This part joins a drive wheel's tyre to its gearbox on a 450 kg AGV. Datum is the gearbox's output flange face, outward positive. The flange is 56 mm across, with a 24 mm pilot and six M8 threads on a 42 mm circle.

The polyurethane tyre is 170 mm outside and runs from −6 to +39 mm. It needs 8 mm of tread and must not creep sideways off its seat. Behind the wheel, eight screw heads on an 86 mm circle (99 mm over the heads) reach to −3 mm, and the suspension arm's face is at −11.

A hub cap with a 114 x 2 mm flange sits flush in the outer side, under a ring with eight M4 screws on a 125 mm circle. A fitter must reach the M8 screws from outside once the cap is off.

Loads are 1.4 kN radial and 45 N m. Six hundred a year.

The wheel has to sit close to the arm while clearing the screw heads behind it. So the back has a recess, 108 mm across and 6 mm deep, whose floor is the mounting face: the rim reaches back to −6 mm and the heads keep 3 mm of air.

I turn it from 6061. It is all round shapes, and 600 a year don't pay for a casting tool. The web is 12 mm thick, with the 24 mm pilot bore and six 9 mm holes. At 45 N m the screw circle must pass 45/0.021 = 2.1 kN by friction, or 0.36 kN a screw.

The crown is 154 mm, for 8 mm of tread. It steps down to 140 mm over the outer 6 mm on both sides, so the tyre grips over its shoulders and can't walk off. The outer side is dished to the web, which leaves the M8 heads in reach. Its mouth has a 114.4 x 2 mm seat for the cap.

CAD program (OpenSCAD, mm):

```openscad
// Wheel centre. z = 0 is the back of the rim, and z points outward; the gearbox's flange face, the brief's datum, is at z = 6.

$fn = 192;
eps = 0.01;

PITCH_M4 = 0.7;
CLEAR_M8 = 9;
LEAD_IN = 0.5;
WHEEL_D = 170;
WHEEL_W = 45;
RIM_D = 140;
DISH_D = 108;
WEB_AT = 6;
WEB_T = 12;
WHEEL_PILOT = 24;
WHEEL_PCD = 42;
TREAD_T = 8;
TYRE_LIP = 6;
CAP_FLANGE = 114;
CAP_WALL = 2;
CAP_PCD = 125;

CROWN = WHEEL_D / 2 - TREAD_T;
RIM_BACK = [[RIM_D / 2, 0], [RIM_D / 2, TYRE_LIP], [CROWN - 1, TYRE_LIP], [CROWN, TYRE_LIP + 1]];
RIM_FRONT = [for (i = [len(RIM_BACK) - 1 : -1 : 0]) [RIM_BACK[i][0], WHEEL_W - RIM_BACK[i][1]]];
RIM_LINE = concat(RIM_BACK, RIM_FRONT);

dish = DISH_D / 2;
pilot = WHEEL_PILOT / 2;
c = LEAD_IN;
step = WHEEL_W - CAP_WALL;

module ring_of(pcd, count, start = 0) {
    for (k = [0 : count - 1])
        rotate([0, 0, start + 360 * k / count])
            translate([pcd / 2, 0, 0])
                children();
}

module drill(d, depth) {
    translate([0, 0, -depth])
        cylinder(d = d, h = depth + eps);
}

module tap(d, pitch, depth) {
    drill(d, depth);
    drill(d - pitch, depth + 3 * pitch);
}

module half_section() {
    polygon(concat(
        [[pilot + c, WEB_AT], [dish, WEB_AT], [dish, 0]],
        RIM_LINE,
        [[CAP_FLANGE / 2 + 0.2, WHEEL_W], [CAP_FLANGE / 2 + 0.2, step],
         [dish, step], [dish, WEB_AT + WEB_T], [pilot, WEB_AT + WEB_T], [pilot, WEB_AT + c]]
    ));
}

difference() {
    rotate_extrude()
        half_section();

    translate([0, 0, WEB_AT + WEB_T])
        ring_of(WHEEL_PCD, 6)
            drill(CLEAR_M8, WEB_T + eps);

    translate([0, 0, WHEEL_W])
        ring_of(CAP_PCD, 8)
            tap(4, PITCH_M4, 10);
}
```
